This nut clamps a hose nozzle to the air outlet of a toy's pump.

- Datum: the outlet's end face, positive toward the pump.
- Outlet thread: right-hand, trapezoidal, root 14.4 mm, crest 16 mm, pitch 2 mm, crest width 0.6 mm, flanks 20°, beginning at +1.6.
- A round valve housing crosses behind the outlet, with its nearest point at +7.
- The nozzle has a flange, 14 mm across and 1.5 mm thick, lying on the face. In front of it the nozzle is up to 11 mm across, and the nut has to pass over that.
- Air at 3 bar pushes the nozzle outward with up to 19 N.
- Tightened by fingers.
- 30,000 a year.

The nut is an ABS moulding with a straight pull, and its thread is cut on a lathe afterwards. That keeps the mould free of an unscrewing core.

It reaches from −3 to +6.2 mm, which catches about two turns of the thread and stops 0.8 mm short of the housing. The front wall is 1.5 mm thick. Its hole is 11.5 mm, enough for the nozzle's 11 mm and still well inside the 14 mm flange that it clamps.

The bore is 14.8 mm and the thread's groove 16.4 mm, so there is 0.2 mm of clearance at root and crest and the load stays on the flanks. A relief at the inner end lets the threading tool run out.

The outside is 21 mm with twenty finger flutes. They leave about 1.6 mm of wall over the thread and run out along the mould's pull.

The model, in FreeCAD:

```python
"""Outlet nut."""

from math import radians, tan

import FreeCAD as App
import Part
from FreeCAD import Vector

DRAFT = 0.6
OUTLET_THREAD = (7.2, 2, 0.8, 0.6, 1.6)
THREAD_FLANK, THREAD_PLAY, THREAD_END_PLAY = 20, 0.2, 0.3
THREAD_STEP, THREAD_RELIEF = 0.6, 1.5  # a relief begins that far above the floor of its bore, and ends that many leads above it
NUT_D, NUT_LENGTH, NUT_FLUTES = 21, 9.2, 20
NOZZLE_FLANGE = (14, 1.5)
NOZZLE_COLLAR = 11

ORIGIN, AXIS_Z = Vector(0, 0, 0), Vector(0, 0, 1)


def lean(depth, angle=DRAFT):
    return depth * tan(radians(angle))


def section(*points):
    """Half a section through a round piece, as (radius, z)."""
    return Part.makePolygon([Vector(r, 0, z) for r, z in points + points[:1]])


def turned(profile):
    return Part.makeSolid(Part.Face(profile).revolve(ORIGIN, AXIS_Z, 360))


def taper(diameter, start, end, angle=DRAFT):
    """A round pin or bore on the z axis that narrows from start to end."""
    return turned(section((0, start), (diameter / 2, start), (diameter / 2 - lean(abs(end - start), angle), end), (0, end)))


def helical_rib(foot, crest, width, lead, turns):
    """A right-handed rib between two radii, with that width at its crest; it starts on the x axis at z = 0."""
    base = width / 2 + lean(crest - foot, THREAD_FLANK)
    path = Part.Wire(Part.makeHelix(lead, lead * turns, foot))
    profile = section((foot, -base), (crest, -width / 2), (crest, width / 2), (foot, base))
    return path.makePipeShell([profile], True, True)


def thread_groove(thread):
    """The female thread's groove: the radius and the width of its floor, and where it starts, with the loaded flanks in touch."""
    root, lead, height, width, start = thread
    return root + height + THREAD_PLAY, width + THREAD_END_PLAY - 2 * lean(THREAD_PLAY, THREAD_FLANK), start - THREAD_END_PLAY / 2 + 0.02


def thread_core(thread, floor, rim):
    """The bore of a female thread as moulded, with its lead-in."""
    bore, mouth = thread[0] + THREAD_PLAY, thread_groove(thread)[0] + 0.1
    cone = rim - (mouth - bore)
    return turned(section((0, floor), (bore - lean(cone - floor) / 2, floor), (bore + lean(cone - floor) / 2, cone), (mouth, rim), (0, rim)))


def thread_cuts(thread, floor, rim):
    """The relief and the turns of a female thread."""
    root, lead = thread[:2]
    radius, width, start = thread_groove(thread)
    low, high = floor + THREAD_STEP, floor + THREAD_RELIEF * lead
    end = low + lead / 2
    turn = helical_rib(root, radius, width, lead, 1).rotated(ORIGIN, AXIS_Z, 360 * (end - start) / lead)
    return [turned(section((0, low), (radius + 0.05, low), (radius + 0.05, high), (0, high))),
            *[turn.translated(Vector(0, 0, end + k * lead)) for k in range(int((rim - end) / lead) + 2)]]


def flutes(diameter, count, start, end, width):
    """Finger grooves along a knob, which run out at its end."""
    flute = taper(width, end, start, 1).translated(Vector(diameter / 2 + width / 8, 0, 0))
    return [flute.rotated(ORIGIN, AXIS_Z, k * 360 / count) for k in range(count)]


NUT_FLOOR = -NOZZLE_FLANGE[1]
NUT_TOP = NUT_FLOOR - 1.5
NUT_RIM = NUT_TOP + NUT_LENGTH


def nut_moulding():
    piece = turned(section((0, NUT_TOP), (NUT_D / 2 - 0.7, NUT_TOP), (NUT_D / 2 - 0.15, NUT_TOP + 0.6), (NUT_D / 2, NUT_RIM), (0, NUT_RIM)))
    piece = piece.cut(flutes(NUT_D, NUT_FLUTES, NUT_RIM - 1, NUT_TOP, 1.8))
    piece = piece.cut(thread_core(OUTLET_THREAD, NUT_FLOOR, NUT_RIM))
    return piece.cut(taper(NOZZLE_COLLAR + 0.5, NUT_TOP, 0, 1))


piece = nut_moulding()
for cut in thread_cuts(OUTLET_THREAD, NUT_FLOOR, NUT_RIM):
    piece = piece.cut(cut)

result = piece
Part.show(result)
```
